Design the handle's arm for a small valve, 200,000 a year. Heights are above the pipe's axis, lengths from the stem's axis. The stem is 7.35 mm thick with two flats 4 mm apart; its ledges at 16.6 mm carry this part, and an M6 nut, 10 mm across flats, clamps it from above. Stop faces on the housing, up to 18.8 mm high, lie 4.8 mm to either side of the stem's axis and 5.1 mm out, with 6.2 mm of room behind it. Turning takes up to 2 N m and should need no more than 40 N; 100 N at the end, against a stop, must not bend it. Fingers need 10 mm above a pipe fitting 22 mm across corners. With a thin soft cover on its outer part, the handle may reach 75 mm out and 30 mm up. It works in damp plant rooms.

One strip of S355 steel, 2.28 mm thick, does the job: a progressive die pierces, cranks and cuts it off, and zinc plating protects it from damp. The stops set its width at 9.6 mm, so its plain edges strike them. With 100 N at the end, bending in its plane is 5,900 N mm on 35 mm³, or 168 MPa.

It reaches 63.5 mm. With the hand at 55 mm, 2 N m takes 36 N. A crank of 7.5 mm lifts the arm's underside to 24.1 mm, 13 mm above the fitting, which leaves room for the cover. The inside bend radius is 3.5 mm, about one and a half thicknesses, and the bend starts 4 mm beyond the hole, so the hole keeps its shape.

The hole has 0.08 mm of play on the stem. The round end reaches 6 mm back and clears the housing. A 3 mm pilot hole locates the strip in the die.

The strip is weak downwards: about 33 N at 55 mm starts to bend it at the hole, where only 5.5 mm of its width is left.

The part in CadQuery (millimetres):

```python
"""Lever."""

from math import radians, tan
import cadquery as cq

STEM_BORE = 7.4
STEM_D = STEM_BORE - 0.05
STEM_FLATS = 4
DRIVE_PLAY = 0.08  # in the hole, on the stem's diameter and across its flats
LEVER_W, LEVER_T, LEVER_Z, LEVER_REACH, TIP_R = 9.6, 2.28, 16.6, 63.5, 4.2
CRANK_X, CRANK_RISE, CRANK_ANGLE, BEND_R = 9.5, 7.5, 42, 3.5
NOSE = 6
PILOT_D, PILOT_X = 3, 56  # the die's pilot hole
ARM_X = CRANK_X + CRANK_RISE / tan(radians(CRANK_ANGLE))
ARM_Z = LEVER_Z + LEVER_T / 2 + CRANK_RISE

hub_z = LEVER_Z + LEVER_T / 2
half_t = LEVER_T / 2
miter = half_t * tan(radians(CRANK_ANGLE / 2))

# corners of the cranked strip, below and above its centre line
hub_low = (CRANK_X + miter, hub_z - half_t)
hub_high = (CRANK_X - miter, hub_z + half_t)
arm_low = (ARM_X + miter, ARM_Z - half_t)
arm_high = (ARM_X - miter, ARM_Z + half_t)


def bend_edge(corner):
    """Select the strip's edge across the lever at a corner of its profile."""
    return cq.selectors.NearestToPointSelector((corner[0], 0, corner[1]))


# the strip runs past the plan at both ends and is trimmed by it
strip = (
    cq.Workplane("XZ", origin=(0, LEVER_W, 0))
    .polyline([
        (-NOSE - half_t, hub_z - half_t),
        hub_low,
        arm_low,
        (LEVER_REACH + half_t, ARM_Z - half_t),
        (LEVER_REACH + half_t, ARM_Z + half_t),
        arm_high,
        hub_high,
        (-NOSE - half_t, hub_z + half_t),
    ])
    .close()
    .extrude(2 * LEVER_W)
    .edges(bend_edge(hub_high) + bend_edge(arm_low))
    .fillet(BEND_R)
    .edges(bend_edge(hub_low) + bend_edge(arm_high))
    .fillet(BEND_R + LEVER_T)
)

plan = (
    cq.Workplane("XY", origin=(0, 0, LEVER_Z))
    .moveTo(LEVER_W / 2 - NOSE, -LEVER_W / 2)
    .lineTo(LEVER_REACH, -LEVER_W / 2)
    .lineTo(LEVER_REACH, LEVER_W / 2)
    .lineTo(LEVER_W / 2 - NOSE, LEVER_W / 2)
    .threePointArc((-NOSE, 0), (LEVER_W / 2 - NOSE, -LEVER_W / 2))
    .close()
    .moveTo(PILOT_X, 0)
    .circle(PILOT_D / 2)
    .extrude(CRANK_RISE + LEVER_T)
    .edges("|Z and >X")
    .fillet(TIP_R)
)

stem_hole = (
    cq.Workplane("XY", origin=(0, 0, LEVER_Z))
    .circle((STEM_D + DRIVE_PLAY) / 2)
    .extrude(LEVER_T)
    .intersect(
        cq.Workplane("XY", origin=(0, 0, LEVER_Z))
        .box(LEVER_W, STEM_FLATS + DRIVE_PLAY, LEVER_T, centered=(True, True, False))
    )
)

lever = strip.intersect(plan).cut(stem_hole)

result = lever
```
